- The palm half of a toy robot's closed right fist, with fingers and thumb. The back half closes on it.
- Datum: the inside face of the forearm's end wall, on the wrist's axis; mm down.
- Forearm: end wall up to 1.9 mm thick, with a square opening of 12.3 mm. The forearm closes round the finished fist, which must not turn or pull out.
- Back half: two pegs, 2.4 mm thick and 2.8 mm long, 3.6 mm either side of the axis and 10.7 mm down.
- Load: a child hangs 70 N on the fist, shared by the two halves.
- Nothing is held in the hand; it only has to look clenched.
- Black that can't rub off, no sharp edges. 60,000 a year.

A square opening suggests a square neck: 12 mm wide, it can't turn in 12.3 mm. Above the wall the neck carries half of a flange, 16 × 15 mm over both halves and 1.4 mm thick. The 70 N shears it round the neck at 70/(48 × 1.4) = 1 MPa, so the flange has plenty in hand.

I mould the half in black ABS as a shell with 1.5 mm walls, up to 2.5 mm at the fingers. A solid fist would sink and cool slowly. The shell opens toward the back half, so the mould parts there without slides, and the neck is a square tube open at the top.

Four fingers at 6.3 mm pitch and a thumb are raised on the outside. Their edges are rounded to about 2 mm, for the child's hand.

Two posts of 4.8 mm with 2.6 mm holes take the back's pegs, which line up the halves while the cement sets. Once the forearm is closed, its wrist holds both halves together as well.

CAD program (build123d, mm):

```python
"""Fist palm right.

Y runs up, and the brief's datum lies at Y = -47.3; Z runs from the seam with the back half out to the palm.
"""

import math
from functools import cache
from itertools import combinations
from build123d import *

def slope(degrees):
    return math.tan(math.radians(degrees))


def box(x0, x1, y0, y1):
    return [(x0, y0), (x1, y0), (x1, y1), (x0, y1)]


TRIM_WALL = 1.4  # caps and trims
DRAFT = 1.0  # outer faces, degrees
BOSS_DRAFT = 0.6  # bosses, wells and ribs
EDGE = 1.2  # the armour's edges are broken as far as this radius would
BELOW = 4  # a form reaches so far past its parting plane before it is trimmed
LINE_W = 0.7
PEG_D, PEG_HOLE = 2.4, 2.6  # pegs of the trims
FIST_NECK = 6
FIST_BACK = [(-10.5, -49.4), (-13, -58), (-12.8, -68.4), (12.8, -68.4), (13, -58), (10.5, -49.4), (-9.5, -50.3, 8), (9.5, -50.3, 8), (-12, -58, 10),
             (12, -58, 10), (-12.1, -68, 10.2), (12.1, -68, 10.2)]
FIST_PALM = [(-10.5, -49.4), (-13, -58), (-12.8, -68.4), (12.8, -68.4), (13, -58), (10.5, -49.4), (-9, -50.3, 9), (9, -50.3, 10), (-12, -58, 9),
             (11.5, -58, 10.5), (-12.1, -68, 8), (12.1, -68, 8)]
THUMB = [(-11, -52), (-13, -58), (-13, -67), (-4, -67), (-4, -52), (-12.6, -58, 9), (-12, -62, 16), (-12, -66.7, 15.5),
         (-5, -66.7, 15.5), (-5, -61, 16), (-5, -53, 9)]
FINGERS, FINGER_PITCH, FINGER_TIP = 4, 6.3, -73
FIST_FLANGE = (-47.1, -45.7)  # heights; it lies inside the forearm
FIST_PEGS = [(-3.6, -58), (3.6, -58)]


def inset(outline, by):
    """A polygon with its sides moved inward."""
    points = [Vector(*p) for p in outline]
    hand = math.copysign(1, sum(a.cross(b).Z for a, b in zip(points, points[1:] + points[:1])))
    moved = []
    for a, b, c in zip(points[-1:] + points[:-1], points, points[1:] + points[:1]):
        m, n = (Vector(0, 0, hand).cross(v).normalized() for v in (b - a, c - b))
        moved.append(tuple(b + (m + n) * (by / (1 + m.dot(n))))[:2])
    return moved


def stroke(path, width=LINE_W):
    """The outline of a line of even width along a path."""
    points = [Vector(*p) for p in path]
    normals = [Vector(0, 0, 1).cross(b - a).normalized() for a, b in zip(points, points[1:])]
    sides = [(m + n) * (width / 2 / (1 + m.dot(n))) for m, n in zip(normals[:1] + normals, normals + normals[-1:])]
    return [tuple(p + s)[:2] for p, s in zip(points, sides)] + [tuple(p - s)[:2] for p, s in zip(points, sides)][::-1]


def bounded(polygons):
    """The body inside flat faces."""
    return Solid(Shell([Face(Wire.make_polygon(corners)) for corners in polygons]))


def pad(outline, z0, z1, draft=DRAFT, true_at=None):
    """A drafted extrusion that narrows from z0 toward z1 and has the outline's size at true_at."""
    true_at = z0 if true_at is None else true_at
    way = math.copysign(slope(draft), z1 - z0)
    foot, top = ([(*p, z) for p in inset(outline, (z - true_at) * way)] for z in (z0, z1))
    return bounded([foot, top] + [(foot[k - 1], foot[k], top[k], top[k - 1]) for k in range(len(foot))])


def post(at, d, z0, z1, draft=BOSS_DRAFT):
    """A round boss or core pin, d across at its tip z1 and wider toward its root z0."""
    foot, height = Plane((*at[:2], z0), z_dir=(0, 0, z1 - z0)), abs(z1 - z0)
    return Solid.make_cone(d / 2 + height * slope(draft), d / 2, height, foot) if draft else Solid.make_cylinder(d / 2, height, foot)


@cache
def facet_planes(corners):
    """(normal, distance) of each facet of the convex body that spans the corners. Steep facets get the draft."""
    points, found = [Vector(*p) for p in corners], {}
    flat = [tuple(p) for p in points]
    for a, b, c in combinations(points, 3):
        normal = (b - a).cross(c - a)
        if normal.length > 1e-6:
            (u, v, w), d = tuple(normal.normalized()), normal.normalized().dot(a)
            heights = [u * x + v * y + w * z - d for x, y, z in flat]
            way = 1 if max(heights) < 1e-6 else -1 if min(heights) > -1e-6 else 0
            if way and way * w > -0.999:
                found[frozenset(k for k, h in enumerate(heights) if abs(h) < 1e-6)] = (normal.normalized() * way, d * way)
    planes, crown = [], []
    for on, (normal, d) in found.items():
        if normal.Z < math.sin(math.radians(DRAFT)):
            run = math.hypot(normal.X, normal.Y)
            planes.append((Vector(normal.X / run, normal.Y / run, slope(DRAFT)).normalized(), d / run * math.cos(math.radians(DRAFT))))
        elif sum(points[k].Z == 0 for k in on) > 1:
            planes.append((normal, d))
        else:
            near = [f for f in crown if f[0].normalized().get_angle(normal) < 7 and len(f[1] & on) > 1]
            crown = [f for f in crown if all(f is not n for n in near)] + [(sum((f[0] for f in near), normal), on.union(*(f[1] for f in near)))]
    return planes + [(n.normalized(), sum(n.normalized().dot(points[k]) for k in on) / len(on)) for n, on in crown]


def facet_corners(planes):
    """The polygon that each plane keeps of the body which they all bound."""
    polygons = []
    for normal, d in planes:
        frame = Plane(normal * d, z_dir=normal)
        face = [tuple(frame.origin + frame.x_dir * u + frame.y_dir * v) for u, v in box(-999, 999, -999, 999)]
        for other, limit in planes:
            if other is not normal:
                (a, b, c), kept = tuple(other), []
                over = [a * x + b * y + c * z - limit for x, y, z in face]
                for p, q, s, t in zip(face, face[1:] + face[:1], over, over[1:] + over[:1]):
                    kept += [p] * (s < 1e-6) + ([tuple(u + (v - u) * s / (s - t)
                                                       for u, v in zip(p, q))] if min(s, t) < -1e-6 and max(s, t) > 1e-6 else [])
                face = kept
        polygons.append(face if len(face) > 2 else [])
    return polygons


@cache
def edge_breaks(corners, edge):
    """The planes that break a block's sharper edges."""
    planes, breaks = facet_planes(corners), []
    for ((m, d), face), ((n, e), _) in combinations(zip(planes, facet_corners(planes + [(Vector(0, 0, -1), 0)])), 2):
        shared = [Vector(p) for p in face if abs(n.dot(Vector(p)) - e) < 1e-5]
        if len(shared) == 2 and (shared[0] - shared[1]).length > 1.5 and m.get_angle(n) > 28:
            breaks.append(((m + n).normalized(), (d + e - 2 * edge) / (m + n).length + edge))
    return breaks


@cache
def faceted_body(corners, g, edge, radius):
    planes = facet_planes(corners) + (edge_breaks(corners, edge) if edge and g > -0.6 else [])
    planes = [(n, d + g - radius) for n, d in planes] + [(Vector(0, 0, -1), BELOW)]
    core = bounded(face for face in facet_corners(planes) if face).fix()
    return core.offset_3d([], radius) if radius else core


def faceted(corners, g=0, edge=EDGE, radius=0):
    """A block of armour on the parting plane, grown by g, with its edges broken or rounded to a radius.
    Corners are (x, y) on the parting and (x, y, z) above it."""
    return faceted_body(tuple(corners), g, 0 if radius else edge, radius + g if radius and radius + g > 0.45 else 0)


def recess(floor, outlines, z0, z1):
    """The cutter for sunk panels and panel lines: what the outlines enclose above a shrunk skin."""
    with BuildPart() as cutter:
        add([pad(o, z1, z0, BOSS_DRAFT, (z0 + z1) / 2) for o in outlines])
        add(floor, mode=Mode.SUBTRACT)
    return cutter.part


def clipped(solids, form):
    """Bosses and ribs, ended inside the wall that carries them."""
    with BuildPart() as inside:
        add(solids)
        add(form, mode=Mode.INTERSECT)
    return inside.part


def hollow(room, openings=()):
    """Makes a half shell of the part in hand: takes away what lies below the parting, its room and the openings in its rim."""
    add([Solid.make_box(800, 800, 50, Plane((-400, -400, -50))), room, *openings], mode=Mode.SUBTRACT)


@cache
def fist_form(g, palm):
    reach = 13.5 if palm else 10.6
    with BuildPart() as form:
        add(faceted(FIST_PALM if palm else FIST_BACK, g, radius=2))
        add(faceted([(x, y, z) for x in (-FIST_NECK, FIST_NECK) for y in (-54, -45.8 - 2 * g) for z in (0, FIST_NECK)], g, 0))
        if g:
            add(faceted([(x, y, z) for x in (-12.4, 12.4) for y in (-63, FINGER_TIP + 1.2) for z in (0, reach - 1)], g, 0))
        else:
            fingers = [((k - 1.5) * FINGER_PITCH, FINGER_TIP + 0.5 * abs(k - 1.5)) for k in range(FINGERS)]
            add([faceted([(x + u, y, z) for u in (-3.5, 3.5) for y in (-62.5 if palm else -65.5, tip) for z in (0, reach)], radius=2.2)
                 for x, tip in fingers])
        if palm:
            add(faceted(THUMB, g, radius=2))
    return form.part


@cache
def fist_half(palm):
    with BuildPart() as half:
        add([fist_form(0, palm), pad(box(-FIST_NECK - 2, FIST_NECK + 2, *FIST_FLANGE), -1, FIST_NECK + 1.5)])
        if not palm:
            add(recess(faceted(FIST_BACK, -0.45), [stroke([(x * 0.85, -51), (x, -66)], 0.9) for x in (-6.5, 0, 6.5)], 6, 12), mode=Mode.SUBTRACT)
        hollow(fist_form(-TRIM_WALL - 0.1, palm))
        add(clipped([post(p, 4.8 if palm else PEG_D, 20, 0) for p in FIST_PEGS], fist_form(-TRIM_WALL / 2, palm)))
        if palm:
            add([post(p, PEG_HOLE, -1, 7) for p in FIST_PEGS], mode=Mode.SUBTRACT)
        else:
            add([post(p, PEG_D - 0.06, 0, -2.8) for p in FIST_PEGS])
    return half.part


result = fist_half(True)
```
